Two of these carry the sliding jaws of a small air gripper, so 2,000 are needed a year for two-shift work with greased contacts. Measured from the gripper's centre and the body's top face, Z = 0, each is held by M4 cap screws at X ±20, Y 21 and 3 mm dowels at X ±10, Y 23.5 on a body that ends at X ±24.25, Y 26; the jaws have a 13.5 mm neck and side grooves 3.85 mm high centred at Z 5.4, with lips out to Y 9.4, and slide out to X ±36.1, loading each rail with about 120 N up or down at each jaw end. Underneath, a driver's runners at X ±12.9 to 16.3 slide between Y 10 and 23.4, push up with 226 N in all and must be greased in place, while a cover needs an M3 thread at X 0, Y 19.4.

Sliding loads from above and below call for hard faces, so the guide is milled from 42CrMo4 flat bar. The rail and the seat are induction hardened, the seat out to at least Y 23.4, where the runners end their travel, and both are ground all over.

The rail is 3.8 mm thick, leaving 0.05 mm of play in the jaw groove. Its inner edge at Y 6.8 leaves 0.1 mm in all beside the neck. Under it, the seat starts at Y 9.7: this clears the jaw's lip by 0.3 mm and still covers the runners throughout their travel.

At 70 mm long, the rail supports all but the last 1.1 mm of an open jaw. The back edge is only 50 mm long, since the body ends there, and the ends taper between the two. The 5.4 mm plate sinks the screw heads and keeps 1.3 mm beneath them. A 30-degree ramp joins it to the higher rail. Two open 2.8 mm holes above the runners' path admit grease.

CAD program (build123d, mm):

```python
"""Guide."""

import math
from build123d import *

M3 = 3
M4_CLEAR = 4.3
PIN_SLIP_D = 3.02
EDGE = 0.3  # chamfer on edges and lead-ins
BODY_W = 52
GUIDE_L, GUIDE_BACK_L, GUIDE_T, GUIDE_TIP_R = 70, 50, 5.4, 0.8
RAIL_GAP, RAIL_W, RAIL_TOP, RAIL_T, RAIL_EDGE = 13.6, 4.8, 7.3, 3.8, 0.5
RAMP_ANGLE, RAMP_FOOT_R = 30, 3
REBATE_Y = 9.7  # the seat holds down the driver cylinder's runners all along their travel
GUIDE_SCREW_X, GUIDE_SCREW_Y, COUNTERBORE_D, COUNTERBORE_DEPTH = 20, 21, 7.5, 4.1
DOWEL_X = 10
DOWEL_Y = 23.5
GREASE_X, GREASE_Y, GREASE_D, MOUTH_D = 14, 23, 2.8, 3.3  # open holes
COVER_SCREW_Y = 19.4
RAIL_Y = RAIL_GAP / 2
RAIL_UNDER = RAIL_TOP - RAIL_T
RAMP_TOP_Y = RAIL_Y + RAIL_W
RAMP_FOOT_Y = RAMP_TOP_Y + (RAIL_TOP - GUIDE_T) / math.tan(math.radians(RAMP_ANGLE))


def mirrored(half):
    """A closed outline from its half on the positive side of the first coordinate."""
    return half + [(-u, v) for u, v in reversed(half)]


def guide_outline():
    """The guide seen from above, counter-clockwise from the rail's inner edge."""
    return mirrored([(GUIDE_L / 2, RAIL_Y), (GUIDE_L / 2, RAMP_TOP_Y), (GUIDE_BACK_L / 2, BODY_W / 2)])


with BuildPart() as guide:
    # Plate, ramp and rail
    with BuildSketch(Plane.YZ) as section:
        Polygon((REBATE_Y, 0), (BODY_W / 2, 0), (BODY_W / 2, GUIDE_T), (RAMP_FOOT_Y, GUIDE_T), (RAMP_TOP_Y, RAIL_TOP),
                (RAIL_Y, RAIL_TOP), (RAIL_Y, RAIL_UNDER), (REBATE_Y, RAIL_UNDER), align=None)
        fillet(section.vertices().sort_by_distance((RAMP_FOOT_Y, GUIDE_T, 0))[0], RAMP_FOOT_R)
        chamfer(section.vertices().group_by(Axis.X)[0], RAIL_EDGE)
        chamfer(section.vertices().sort_by_distance((REBATE_Y, 0, 0))[0], EDGE)
    extrude(amount=GUIDE_L / 2, both=True)

    # Ends cut back toward the rail's tips
    with BuildSketch() as outline:
        Polygon(*guide_outline(), align=None)
        fillet(outline.vertices().group_by(Axis.Y)[0], GUIDE_TIP_R)
    extrude(amount=RAIL_TOP, mode=Mode.INTERSECT)
    chamfer(guide.edges().filter_by(Plane.XY).filter_by_position(Axis.Y, RAMP_FOOT_Y + 1, BODY_W), EDGE)

    # Screws, dowels, grease holes and the cover's thread
    with Locations((0, GUIDE_SCREW_Y, GUIDE_T)):
        with GridLocations(2 * GUIDE_SCREW_X, 0, 2, 1):
            CounterBoreHole(M4_CLEAR / 2, COUNTERBORE_D / 2, COUNTERBORE_DEPTH)
            CounterSinkHole(COUNTERBORE_D / 2, COUNTERBORE_D / 2 + EDGE, COUNTERBORE_DEPTH, 90)
    for x, y, d in ((DOWEL_X, DOWEL_Y, PIN_SLIP_D), (GREASE_X, GREASE_Y, GREASE_D)):
        with Locations((x, y, GUIDE_T), (-x, y, GUIDE_T)):
            CounterSinkHole(d / 2, MOUTH_D / 2, counter_sink_angle=90)
    with Locations(Pos(DOWEL_X, DOWEL_Y) * Rot(180, 0, 0), Pos(-DOWEL_X, DOWEL_Y) * Rot(180, 0, 0)):
        CounterSinkHole(PIN_SLIP_D / 2, MOUTH_D / 2, GUIDE_T / 2, 90)
    with Locations((0, COVER_SCREW_Y, GUIDE_T)):
        Hole(M3 / 2)

result = guide.part
```
